At each end of its travel a robot's elbow must be caught softly if the controller fails. An 8 mm steel pin runs in an arc groove of 40 mm radius, 8.6 mm wide and 20 mm deep, with round ends, and reaches to 1.5 mm above the groove's floor. This part lies in the groove's end, where 30 mm of arc is free for it, and has to absorb 13 J in about 8 mm of pin travel. It must stay in place for years without care. Each robot has two, so 240 are made a year.

Thirteen joules over 8 mm is a mean force of 1,600 N. A solid block of hard urethane can take that within an 8.6 mm groove. It is TPU of 60 Shore D, milled from plate: 240 a year of so plain a shape don't repay a mould.

The block follows the 40 mm arc and uses all 30 mm of length, so 8 mm is a squeeze of 27%. Its section of 7.4 × 18 carries the mean force at 12 MPa.

Rubber keeps its volume, so it needs somewhere to go. The block is 0.6 clear of the groove at each side and 2 below its mouth. After about 7.5 mm it has filled that space and stiffens steeply, which ends the travel; this is to be tested. The back is round to bed in the groove's end, and the front is flat for the pin.

So loose a block would wander, so it is glued to the groove's floor with an elastic polyurethane glue, only under the last 8 mm at its round back. The rest stays dry, free to shorten and spread.

The part in CadQuery (millimetres):

```python
"""J3 buffer."""

import math
import cadquery as cq

BUFFER_L = 30
BUFFER_H = 18

r = 40
buffer = 7.4


def turn(length):
    return math.degrees(length / r)


def polar(radius, angle):
    """The point at that radius and angle about the groove's centre."""
    a = math.radians(angle)
    return (radius * math.cos(a), radius * math.sin(a))


inner = r - buffer / 2
outer = r + buffer / 2
end = turn(BUFFER_L - buffer / 2)
end_x, end_y = polar(r, end)
tip_x, tip_y = polar(buffer / 2, end + 90)

result = (
    cq.Workplane("XY")
    .moveTo(inner, 0)
    .lineTo(outer, 0)
    .threePointArc(polar(outer, end / 2), polar(outer, end))
    .threePointArc((end_x + tip_x, end_y + tip_y), polar(inner, end))
    .threePointArc(polar(inner, end / 2), (inner, 0))
    .close()
    .extrude(BUFFER_H / 2, both=True)
)
```
